Please design the cover that closes the electronics end of a small outdoor servo, 30,000 a year. In mm from the body's centre and base, nothing may stand below z 0. The cover meets a 40.8 by 20 case at z 6.6, whose spigot, 38.44 by 17.64 outside and 0.8 thick, reaches down to z 4.95 along both sides and the motor's end, between the screws. A gasket of 0.6 cord, in the case's groove round the spigot, seals on the cover's rim. Four 2 mm screws at (±17.8, ±7.4) enter from below, with heads 4 across and 1.4 high over sealing rings of 0.5 cord. A circuit board 1 thick and 17.3 wide, from x -17.5 to 1.5, its two corners at the boot's end cut away beyond x -15.5 and y ±5.1 to pass the screw columns, lies parts down, its underside at z 3.8; it must not shake loose or touch the motor. The motor is 15.5 across at (10.6, 0), its base at z 3.4, with a bearing boss 5 across down to z 2.4 and solder tags at y ±5 down to z 1.9. At x -20.4 a rubber boot with a neck 5.7 wide and 2.9 high needs squeezing by 0.3 each way, its underside seated at z 4.0.

The screw heads decide the corners. Each sits in a relief 1.4 mm deep, so it ends flush with the base, and a step inside keeps 1 mm of plastic where the relief reaches past the screw's column. A seat 0.4 deep squeezes the 0.5 cord by a fifth.

The cover is moulded in PA6-GF30, with 1.15 mm sides and a 1.3 mm floor. That leaves 2.5 mm under the board for its parts. Four short ribs along the sides carry the board at z 3.8, touching only its outer 0.75 mm. The case's spigot comes down to 0.15 mm above it, so the board is trapped without screws. Two taller ribs at its end keep it from sliding to the motor. Two small pads stop 0.15 mm short of the motor's base and back it up in a drop.

The boot's notch is 5.4 wide and open at the seam, from z 4.0 up. The boot slides in from the seam, and the mould's core can form the notch without a slide.

The model, in CadQuery:

```python
"""Bottom cover."""

import math
import cadquery as cq

CASE_L, CASE_W, CASE_R = 40.8, 20.0, 0.9
LOW_SEAM = 6.6
DRAFT = 0.5
SEAM_BREAK = 0.1
RELIEF, RELIEF_Z, RELIEF_R, BOTTOM_R = 4.7, 1.4, 2.0, 0.7
SHELL = 1.15
WALL = 1.0
FLOOR = 1.3
CORNER_R, ROOT_R = 0.5, 0.3
INSIDE_L, INSIDE_W = CASE_L - 2 * SHELL, CASE_W - 2 * SHELL
SCREW_GLAND_D = 3.2
SCREW_GLAND_H = 0.4
SCREW_X = 17.8
SCREW_Y = 7.4
SCREW_HOLE = 2.1
COLUMN_D = 3.8
SCREWS = [(sx * SCREW_X, sy * SCREW_Y) for sx in (-1, 1) for sy in (-1, 1)]
MOTOR = (10.6, 0.0)
MOTOR_L = 16.0
MOTOR_Z = 19.4
TAG_Y = 5.0
END_FLOAT = 0.15
BOARD_X1 = 1.5
BOARD_T = 1.0
BOARD_Z = 3.8
BOARD_RIBS_X, BOARD_RIB_T, BOARD_GRIP_Y = (-12.5, -3.5), 1.0, 7.9
LEAD_Z = 5.4
BOOT_R = 0.9
BOOT_NECK = (5.4, 2.8)
SLOPE = math.tan(math.radians(DRAFT))


def level(z):
    return cq.Workplane("XY", origin=(0, 0, z))


def rounds(places, d, z0, z1):
    """Plain round pads, or holes, between two heights."""
    return level(z0).pushPoints(places).circle(d / 2).extrude(z1 - z0)


def bosses(places, d, root, tip):
    """Drafted bosses, d across at the tip."""
    height = tip - root
    return level(root).pushPoints(places).circle(d / 2 + height * SLOPE).extrude(height, taper=DRAFT)


def corner_blocks(size, r, z0, z1):
    """Rounded blocks centred on the corners of the case."""
    return (
        level(z0)
        .rarray(CASE_L, CASE_W, 2, 2)
        .rect(2 * size, 2 * size)
        .extrude(z1 - z0)
        .edges("|Z")
        .fillet(r)
    )


def room_outline(length, width, post_d, corner_r):
    """The inside of a case piece, between its corner columns."""
    post_x, post_y = SCREW_X - post_d / 2, SCREW_Y - post_d / 2
    return (
        cq.Sketch()
        .rect(length, width)
        .push([(x + math.copysign(post_d / 2, x), y + math.copysign(post_d / 2, y)) for x, y in SCREWS])
        .rect(2 * post_d, 2 * post_d, mode="s")
        .reset()
        .vertices(">X or <X or >Y or <Y")
        .fillet(corner_r)
        .reset()
        .vertices(cq.selectors.BoxSelector((-post_x - 0.1, -post_y - 0.1, -1), (post_x + 0.1, post_y + 0.1, 1)))
        .fillet(post_d / 2)
        .reset()
    )


plan = cq.Sketch().rect(CASE_L, CASE_W).vertices().fillet(CASE_R).reset()
cover = (
    level(LOW_SEAM)
    .placeSketch(plan)
    .extrude(-LOW_SEAM, taper=DRAFT)
    .faces("<Z")
    .edges()
    .fillet(BOTTOM_R)
    .faces(">Z")
    .edges()
    .chamfer(SEAM_BREAK)
)

# Room
room = (
    level(LOW_SEAM)
    .placeSketch(room_outline(INSIDE_L, INSIDE_W, COLUMN_D, CORNER_R))
    .extrude(FLOOR - LOW_SEAM, taper=DRAFT)
    .faces("<Z")
    .edges()
    .fillet(ROOT_R)
)
cover = cover.cut(room)

# Corner reliefs for the screw heads, and the steps that back them inside
steps = corner_blocks(RELIEF + WALL, RELIEF_R + WALL, FLOOR, RELIEF_Z + WALL).intersect(
    level(0).rect(CASE_L - SHELL, CASE_W - SHELL).extrude(LOW_SEAM)
)
cover = cover.union(steps).cut(corner_blocks(RELIEF, RELIEF_R, 0, RELIEF_Z))

# Ribs that hold the board under the case's spigot, two at its end that keep it off the motor, and pads under the motor
rib_y0, rib_y1 = BOARD_GRIP_Y, (CASE_W - SHELL) / 2
for places, top in ((BOARD_RIBS_X, BOARD_Z), ([BOARD_X1 + 2 * END_FLOAT + BOARD_RIB_T / 2], BOARD_Z + BOARD_T)):
    spread = 2 * (top - FLOOR) * SLOPE
    ribs = (
        level(FLOOR)
        .pushPoints([(x, side * (rib_y0 + rib_y1) / 2) for x in places for side in (-1, 1)])
        .rect(BOARD_RIB_T + spread, rib_y1 - rib_y0 + spread)
        .extrude(top - FLOOR, taper=DRAFT)
    )
    cover = cover.union(ribs)
cover = cover.union(
    bosses([(MOTOR[0] + side * TAG_Y, 0) for side in (-1, 1)], 1.6 * WALL, FLOOR, MOTOR_Z - MOTOR_L - END_FLOAT)
)

# Notch for the boot, screw holes and their O-ring seats
notch = (
    cq.Workplane("XY")
    .box(2 * SHELL, BOOT_NECK[0], 3 * BOOT_NECK[1], centered=(False, True, False))
    .edges("|X")
    .fillet(BOOT_R)
    .translate((-CASE_L / 2, 0, LEAD_Z - BOOT_NECK[1] / 2))
)
cover = (
    cover.cut(notch)
    .cut(rounds(SCREWS, SCREW_HOLE, 0, LOW_SEAM))
    .cut(rounds(SCREWS, SCREW_GLAND_D, RELIEF_Z, RELIEF_Z + SCREW_GLAND_H))
)

result = cover
```
